Design the support for the motor that nods a humanoid robot's head. One per robot, 50 a year, indoors.

Datum: top of the shoulder deck (z 0), the robot's middle plane (x 0) and the nod axis (y 0).

- **Motor:** 50 mm diameter, axis along x at z 98. Its rear face is at x -23, with a 14 mm pilot, four M3 threads on a 25 mm circle and a 2.5 mm dowel at the top of that circle.
- **Deck:** 8 mm thick, with M4 clearance holes at x -26.5, y ±11, screwed from below.
- **Cable:** 2.5 mm thick. It rises on the motor's side, passes beneath the motor, and enters the centre of its rear face from behind.
- **Room:** a soft sleeve surrounds it, with an inside radius of 53 mm at the deck and 39 mm at z 103.

The motor gives 30 N m at peak. A second motor of the same size stands above it and turns the head, which twists the support about the vertical with up to 30 N m. Head and neck weigh 2.5 kg, about 200 mm above the deck, and can be thrown sideways at twice their weight.

The motor is held by its rear face alone, so an upright plate behind it is enough: 7 mm of 6061, 36 mm wide, with a round top. It is milled from plate, and its lower end is tapped for the two deck screws and reamed for two dowels.

The nod torque bends it edgewise: 30,000 / 1,500 = 20 MPa, with the cable slot taken off. A sideways throw bends it across its thickness: 2 x 2.5 x 9.81 x 200 = 9,800 N mm over 36 x 7² / 6 = 294 mm³, or 33 MPa. The same throw pries on the deck screws with about 1.4 kN each, which an M4 takes.

A 7 mm slot runs from the motor's centre 43.5 mm down. The cable crosses through it below the motor and turns back into the hollow shaft. The slot lies between two of the M3 screws. Around each M4 thread 1.5 mm of metal remains.

The motor that turns the head twists the post with 30 N m. In the full section that makes 30,000 / (0.29 x 36 x 7²) = 59 MPa of shear. Beside the slot it pushes two strips, 14.5 mm wide and 35 mm long, opposite ways with 30,000 / 21.5 = 1,400 N. That bends them with at most 1,400 x 17.5 / 118 = 208 MPa, and 6061-T6 yields at 240.

The deck screws alone don't hold this twist. Clamped with 6 kN each, they grip by friction up to 2 x 6,000 x 0.15 x 11 = 19,800 N mm, a third too little, and with nothing else the post turns in their clearance holes. So two hardened 3 x 16 mm dowels at x -26.5, y ±5 stand 8 mm out of the deck, in holes 9 mm deep in the post. Even without friction each takes at most 30,000 / 10 = 3,000 N. That shears the dowel with 3,000 / 7.07 = 424 MPa, which a hardened one takes. It presses on the hole with 3,000 / (3 x 8) = 125 MPa, and shears the 2 mm of metal beside it with 3,000 / (2 x 2 x 8) = 94 MPa, where 6061-T6 yields at about 140.

The dowels are pressed into the deck, which has more metal round them, and slide in the post. The deck's designer is asked for two through holes at these places, reamed to 2.99 mm; the dowels end flush with the deck's underside.

The model, in build123d:

```python
"""Neck post. Stands on the deck and holds the nodding module. The brief's datum lies at y 5, z 1432 here"""

import math
from typing import NamedTuple
from build123d import *

CUT = Mode.SUBTRACT
X, Y, Z = Vector(1, 0, 0), Vector(0, 1, 0), Vector(0, 0, 1)


def sin(degrees):
    return math.sin(math.radians(degrees))


def cos(degrees):
    return math.cos(math.radians(degrees))


def seat(at, out, across=None):
    """A place on a face: its z points out of the face, its y along across."""
    out = Vector(out).normalized()
    across = Vector(across) if across else Z if abs(out.Z) < 0.9 else Y
    return Location(Plane(Vector(at), across.cross(out), out))


PITCH = {2: 0.4, 2.5: 0.45, 3: 0.5, 4: 0.7, 5: 0.8, 6: 1.0, 8: 1.25}
CLEAR = {2: 2.4, 2.5: 2.9, 3: 3.4, 4: 4.5, 5: 5.5, 6: 6.6, 8: 9}
HEAD_ROOM = {2: 4.4, 2.5: 5.2, 3: 6.2, 4: 7.8, 5: 9.8, 6: 10.8}
CAP, BUTTON, SUNK = "ISO4762", "ISO7380", "ISO10642"
HEADS = {  # diameter, height, key
    CAP: {2: (3.8, 2, 1.5), 2.5: (4.5, 2.5, 2), 3: (5.5, 3, 2.5), 4: (7, 4, 3), 5: (8.5, 5, 4), 6: (10, 6, 5), 8: (13, 8, 6)},
    BUTTON: {2.5: (4.7, 1.4, 1.5), 3: (5.7, 1.65, 2), 4: (7.6, 2.2, 2.5), 5: (9.5, 2.75, 3), 6: (10.5, 3.3, 4), 8: (14, 4.4, 5)},
    SUNK: {3: (6.72, 1.86, 2), 4: (8.96, 2.48, 2.5), 5: (11.2, 3.1, 3), 6: (13.44, 3.72, 4)},
}
BEARINGS = {6801: (12, 21, 5, 14.9), 6802: (15, 24, 5, 17.9), 6803: (17, 26, 5, 19.9)}  # bore, outside, width, shoulder of the inner ring


class Module(NamedTuple):
    """A joint module. Its output face is z = 0; the rear face, at -length, has the same pilot, dowel and screw circle."""
    name: str
    d: float
    length: float
    gear: float  # length of the reducer
    stator: float
    air: float  # diameter of the air gap
    flange: float
    race: tuple  # outside and width of the crossed-roller bearing
    circle: float
    screw: float
    screws: int
    pilot: float
    floor: float  # thickness of the cover, tapped through
    tie: float  # the screws that hold cover, housing and reducer together
    ties: int
    tie_circle: float
    tie_length: float
    bearing: int
    nose: tuple  # bore and outside of the reducer's input bearing, which carries the rotor shaft's other end
    board: str
    teeth: tuple  # sun, planets and fixed ring; the planets' second step and the output ring have so many fewer
    ends: float  # how far the windings stand out of the stator's iron
    rated: float
    peak: float
    grams: tuple  # stator, rotor, ring gear, carrier, sun, output bearing

    journal = property(lambda m: BEARINGS[m.bearing][0])
    dowel = property(lambda m: max(m.screw - 1, 2.5))
    angles = property(lambda m: [90 + (k + 0.5) * 360 / m.screws for k in range(m.screws)])
    floor_z = property(lambda m: m.floor - m.length)
    board_z = property(lambda m: m.floor_z + PAD_T)
    hub_z = property(lambda m: m.board_z + 5)
    rim_z = property(lambda m: m.hub_z + 4.5)
    web_z = property(lambda m: m.hub_z + 6)
    stack = property(lambda m: (m.web_z + 0.5, -m.gear - 0.5))
    iron = property(lambda m: (m.stack[0] + m.ends, m.stack[1] - m.ends))
    race_z = property(lambda m: -2 - m.race[1])
    well = property(lambda m: m.circle / 2 - m.screw * 1.2)
    tie_end = property(lambda m: -m.tie_length - m.tie - 0.9)
    rear = property(lambda m: Pos(0, 0, -m.length) * Rot(0, 180, 0))

    @property
    def ratio(self):
        sun, planet, ring, fewer = self.teeth
        return round((1 + ring / sun) / (1 - ring * (planet - fewer) / planet / (ring - fewer)), 1)

    def holes(self, z=0):
        return [Rot(0, 0, a) * Pos(self.circle / 2, 0, z) for a in self.angles]

    def tie_holes(self):
        return [self.rear * Rot(0, 0, (k + 0.5) * 360 / self.ties - 90) * Pos(self.tie_circle / 2, 0, 0) for k in range(self.ties)]

    def board_holes(self):
        return [Pos(0, 0, self.board_z) * at for at in DRIVERS[self.board].screws()]


class Driver(NamedTuple):
    """A round driver board. The harness plugs into a socket on its underside; the stator's three pins plug into its rim."""
    d: float
    hole: float
    spread: float  # radius of its two screws
    turn: float
    screw: float
    pin_r: float
    pin: float  # plated holes for the stator's pins
    socket: tuple  # width, length, distance from the axis, height with its plug
    pole: float  # plated holes for the socket's supply poles
    core: float
    amps: float

    def screws(self):
        return [Rot(0, 0, self.turn) * Pos(s * self.spread, 0, 0) for s in (1, -1)]

    def pins(self):
        return [Rot(0, 0, a) * Pos(self.pin_r, 0, 0) for a in PHASE_ANGLES]

    def poles(self):
        w, length, r, _ = self.socket
        return {"VBUS": (w / 4, -r - length / 5), "GND": (-w / 4, -r - length / 5), "CANH": (w / 5, length / 4 - r), "CANL": (-w / 5, length / 4 - r)}


D = Module("D", 50, 46, 14, 36, 26, 34, (44, 5), 25, 3, 4, 14, 5.5, 3, 3, 42, 35, 6801, (10, 19), "Neck", (51, 27, 105, 2), 2, 10, 30, (38, 30, 80, 42, 6, 23))
LEG_CORE, ARM_CORE = 3, 1.9  # PTFE cores of 4 and 1.5 mm2
DRIVERS = {"Leg": Driver(72, 18, 31, 10, 2.5, 32.8, 2, (11, 12, 28, 9.2), 2, LEG_CORE, 22),
           "Arm": Driver(56, 16, 24, 10, 2.5, 25.3, 1.5, (8, 9, 21.5, 6.7), 1, ARM_CORE, 9),
           "Neck": Driver(35, 13, 14, 0, 2, 15.55, 0.7, (6, 7.5, 12.5, 5.7), 0.7, 0.9, 2.5)}
PAD_T = 0.5
CABLE_SLOT = 7
PHASE_ANGLES = (35, 90, 145)
NECK = Vector(0, 5, 1530)
DECK_TOP = 1432
NECK_REAR, POST_T, POST_W = seat(NECK - X * 23, -X), 7, 36
POST_SCREWS = [(-23 - POST_T / 2, NECK.Y + y) for y in (-11, 11)]
POST_DOWELS = [(-23 - POST_T / 2, NECK.Y + y) for y in (-5, 5)]  # 3 x 16, pressed into the deck; they keep the post from turning


def xy(z):
    return Plane.XY.offset(z)


def yz(x):
    return Plane.YZ.offset(x)


def closed(runs):
    """A face from runs of one point (a corner), two (a chamfer) or three (an arc), joined by lines."""
    edges = []
    for run, after in zip(runs, runs[1:] + runs[:1]):
        if len(run) > 1:
            edges.append(Edge.make_three_point_arc(*run) if len(run) == 3 else Edge.make_line(*run))
        if (after[0] - run[-1]).length > 1e-6:
            edges.append(Edge.make_line(run[-1], after[0]))
    face = Face(Wire(edges))
    return face if face.normal_at().Z > 0 else -face


def outline(*corners):
    """A polygon of corners (u, v) or (u, v, radius); a negative radius is a chamfer."""
    runs, points = [], [Vector(c[0], c[1]) for c in corners]
    for k, (corner, p) in enumerate(zip(corners, points)):
        r = corner[2] if len(corner) > 2 else 0
        a, b = (points[k - 1] - p).normalized(), (points[(k + 1) % len(points)] - p).normalized()
        half = a.get_angle(b) / 2
        reach = r * cos(half) / sin(half) if r > 0 else -r
        crest = [p + (a + b).normalized() * (r / sin(half) - r)] if r > 0 else []
        runs.append([p + a * reach, *crest, p + b * reach] if r else [p])
    return closed(runs)


def tangent(a, b):
    """Direction of the outward normal of the tangent from circle a to circle b, both (u, v, radius)."""
    return math.degrees(math.atan2(b[1] - a[1], b[0] - a[0]) - math.acos((a[2] - b[2]) / math.dist(a[:2], b[:2])))


def wrap(*circles):
    """The outline of a belt laid anticlockwise round circles (u, v, radius); a negative radius is a hollow."""
    runs = []
    for k, (u, v, r) in enumerate(circles):
        start, end = tangent(circles[k - 1], circles[k]), tangent(circles[k], circles[(k + 1) % len(circles)])
        turn = (end - start) % 360 if r > 0 else -((start - end) % 360)
        runs.append([Vector(u + r * cos(start + turn * t), v + r * sin(start + turn * t)) for t in ((0, 0.5, 1) if r else (0,))])
    return closed(runs)


def hull(*circles):
    """The convex outline round circles (u, v, radius)."""
    outer = [max(circles, key=lambda c: c[0] * cos(a + 0.5) + c[1] * sin(a + 0.5) + c[2]) for a in range(360)]
    return wrap(*[c for k, c in enumerate(outer) if c != outer[k - 1]])


def profile(*corners):
    """The half section (radius, z) of a turned piece."""
    return Plane.XZ * outline(*corners)


def rod(d, z0, z1):
    return Solid.make_cylinder(d / 2, z1 - z0, xy(z0))


def bore(seats, d, z0, z1):
    """Cuts a round hole at each seat, between two heights above it."""
    add([s * rod(d, z0, z1) for s in seats], mode=CUT)


def tapped(seats, d, depth, through=False):
    """Cuts threads under each seat; a blind one has its core drilled two pitches deeper."""
    core, end = (d - PITCH[d]) / 2, -depth - 2 * PITCH[d]
    runout = [(0, -depth)] if through else [(core, -depth), (core, end), (0, end - 0.6 * core)]
    hole = Solid.revolve(profile((0, 0), (d / 2, 0), (d / 2, -depth), *runout), 360, Axis.Z)
    add([s * hole for s in seats], mode=CUT)


def screw_holes(seats, d, grip, head=0, sunk=False):
    """Cuts clearance holes up from each seat through grip, with a counterbore of that height above, or a countersink."""
    r, cone = CLEAR[d] / 2, HEADS[SUNK][d][0] / 2 if sunk else 0
    top = [(r, grip - cone + r), (cone, grip), (0, grip)] if sunk else [(r, grip), (0, grip)]
    if head:
        top = [(r, grip), (HEAD_ROOM[d] / 2, grip), (HEAD_ROOM[d] / 2, grip + head), (0, grip + head)]
    hole = Solid.revolve(profile((0, 0), (r, 0), *top), 360, Axis.Z)
    add([s * hole for s in seats], mode=CUT)


def module_face(size, at, grip, head=0, sunk=False):
    """Cuts what a link needs to sit on a module: pilot bore, dowel hole and screw circle."""
    bore([at], size.pilot, 0, grip + head)
    bore([at * Pos(0, size.circle / 2, 0)], size.dowel + 0.1, 0, grip + head if grip + head < 15 else 5)
    screw_holes([at * h for h in size.holes()], size.screw, grip, head, sunk)


with BuildPart() as post:
    extrude(yz(NECK_REAR.position.X - POST_T) * hull((NECK.Y, NECK.Z, POST_W / 2), *[(NECK.Y + s * POST_W / 2, DECK_TOP, 0) for s in (1, -1)]), POST_T)
    module_face(D, NECK_REAR, POST_T)
    extrude(NECK_REAR * hull((0, 0, CABLE_SLOT / 2), (0, -40, CABLE_SLOT / 2)), POST_T, mode=CUT)
    tapped([seat((x, y, DECK_TOP), -Z) for x, y in POST_SCREWS], 4, 9)
    bore([Pos(x, y, DECK_TOP) for x, y in POST_DOWELS], 3.02, 0, 9)  # reamed to slide on the dowels

result = post.part
```
